Design the sliding latch of an oven door, worked by a finger from below. It runs vertically inside the door, in a space 14 mm deep just in front of a 1.2 mm steel plate, and may move up by 5 mm between stops; a coil spring 5 mm inside, above it, pushes it down. The oven's front is 1.8 mm thick in all and its face lies 21 mm behind the plate's rear face. It has two slots, 4.8 mm wide and 14.4 mm high, whose lower edges are 132.5 and 282.5 mm above the bench. In front of each, the plate has a slot 2.4 mm wide and 18 mm high that guides the latch; its lower edge is 4.3 mm lower than that of the oven's slot. The door's lower edge is 35 mm above the bench, with finger room beneath it and to the latch's left. The door must catch when pushed shut and keep its fibre seal squeezed. Air behind the seal reaches 450 °C. Yearly need: 3,000.

Two hooks are needed, since one would let the seal gape at the far end. Both are cut in one piece with the bar, so they lift and drop together.

The latch is laser-cut from 2 mm stainless 304 and bent once. The bend makes the finger pad, which runs 47 mm to the left under the door. Each hook has a neck 8 mm high and a barb that drops 4 mm behind the oven's front, so the 5 mm of travel frees it with about 1.2 mm to spare. The barb's back slopes at about 38°, and pushing the door shut lifts the latch by itself.

The bar is 13.7 mm deep and slides in the 14 mm space. A notch 7.2 mm high in its front edge takes a stop 2.2 mm high, which gives the 5 mm stroke. A 4 mm peg on top centres the spring.

The part in build123d (millimetres):

```python
"""Latch. A sliding bar with a finger pad under the door. Two hooks drop behind the oven's frame, one above and one below the middle of the seal."""

import math
from build123d import *

THIN = 1
PLATE = 1.5
PAN_Z = 33
OVEN_FRONT = 42
FRAME_T = 0.8
SHELL_Y = 294
DECK_Z = 398
SHELL_Z = (PAN_Z, DECK_Z - PLATE)
SHELL_MID = ((OVEN_FRONT + FRAME_T + SHELL_Y) / 2, sum(SHELL_Z) / 2)
LATCH_X, LATCH_T, LATCH_Y, LATCH_Z, LATCH_LIFT, LATCH_PAD_X = 420, 2, (6, 19.7), (25, 305), 5, 374
CATCH_PITCH = 150
CATCH_NECK = 8
CATCH_BARB = 4
CATCH_TIP = 53
LATCH_STOP_Z = (200, 202.2)
WAYS = {"+x": (1, 0, 0), "-x": (-1, 0, 0), "+y": (0, 1, 0), "-y": (0, -1, 0), "+z": (0, 0, 1), "-z": (0, 0, -1)}


def about(middle, size):
    return (middle - size / 2, middle + size / 2)


def poly(*points, r=0):
    face = Face(Wire.make_polygon([Vector(*p) for p in points]))
    return face.fillet_2d(r, face.vertices()) if r else face


def rect(u, v, r=0):
    return poly((u[0], v[0]), (u[1], v[0]), (u[1], v[1]), (u[0], v[1]), r=r)


def curved(*steps):
    """An outline of points; a step [through, to] is an arc."""
    edges, here = [], steps[0]
    for step in (*steps[1:], steps[0]):
        to = step[1] if isinstance(step, list) else step
        if isinstance(step, list):
            edges.append(Edge.make_three_point_arc(here, step[0], to))
        elif math.dist(here, to) > 1e-6:
            edges.append(Edge.make_line(here, to))
        here = to
    return Face(Wire(edges))


def prism(axis, outline, start, end, draft=0):
    """An outline drawn across the axis (x: y, z; y: x, z; z: x, y), extruded from start to end and narrowing by the draft."""
    along = Vector(WAYS["+" + axis])
    plane = Plane(along * start, x_dir=(0, 1, 0) if axis == "x" else (1, 0, 0), z_dir=along * math.copysign(1, end - start))
    if plane.y_dir.dot(Vector(0, 1, 0) if axis == "z" else Vector(0, 0, 1)) < 0:
        outline = outline.mirror(Plane.XZ)
    outline = outline if outline.normal_at().Z > 0 else -outline
    rise = Vector(0, 0, abs(end - start))
    return plane.location * (Solid.extrude_taper(outline, rise, draft) if draft else Solid.extrude(outline, rise))


def pad(axis, outlines, start, end, draft=0, mode=Mode.ADD):
    add([prism(axis, o, start, end, draft) for o in (outlines if isinstance(outlines, list) else [outlines])], mode=mode)


def pocket(axis, outlines, start, end, draft=0):
    pad(axis, outlines, start, end, draft, Mode.SUBTRACT)


def flange(parent, level, side, at, span, to, t):
    """A right-angled flange, inner radius t. The parent's outer face looks toward `parent` at `level` and ends 2 t short of `at`,
    where the flange's outer face looks toward `side`; the flange runs to `to`."""
    axis = next(a for a in "xyz" if a not in (parent[1], side[1]))
    p, s = (1 if way[0] == "+" else -1 for way in (parent, side))
    point = lambda down, back: (level - p * down, at - s * back)[::1 if parent[1] < side[1] else -1]
    length, mid = abs(to - level), 1 - math.sqrt(0.5)
    pad(axis, curved(point(0, 2 * t), [point(2 * t * mid, 2 * t * mid), point(2 * t, 0)], point(length, 0), point(length, t), point(2 * t, t),
                     [point(t + t * mid, t + t * mid), point(t, 2 * t)]), *span)


LATCH_SPRING_Y = 13
CATCH_Z = [z - (CATCH_NECK + LATCH_LIFT + 1) / 2 for z in about(SHELL_MID[1], CATCH_PITCH)]  # the undersides of the two hooks' necks

(front, back), (low, high), behind = LATCH_Y, LATCH_Z, OVEN_FRONT + FRAME_T + THIN + 0.05
hook = lambda z: poly((back - 1, z), (behind, z), (behind, z - CATCH_BARB), (behind + 1.5, z - CATCH_BARB), (CATCH_TIP, z + 2), (CATCH_TIP, z + CATCH_NECK), (back - 1, z + CATCH_NECK))
with BuildPart() as latch:
    pad("x", [rect(LATCH_Y, (low + 2 * LATCH_T, high)), rect(about(LATCH_SPRING_Y, 4), (high - 1, high + 5)), *map(hook, CATCH_Z)], *about(LATCH_X, LATCH_T))
    flange("+x", LATCH_X + LATCH_T / 2, "-z", low, LATCH_Y, LATCH_PAD_X, LATCH_T)
    pocket("x", rect((front - 1, front + 4.5), (LATCH_STOP_Z[0] - LATCH_LIFT, LATCH_STOP_Z[1])), *about(LATCH_X, 2 * LATCH_T))

result = latch.part
```
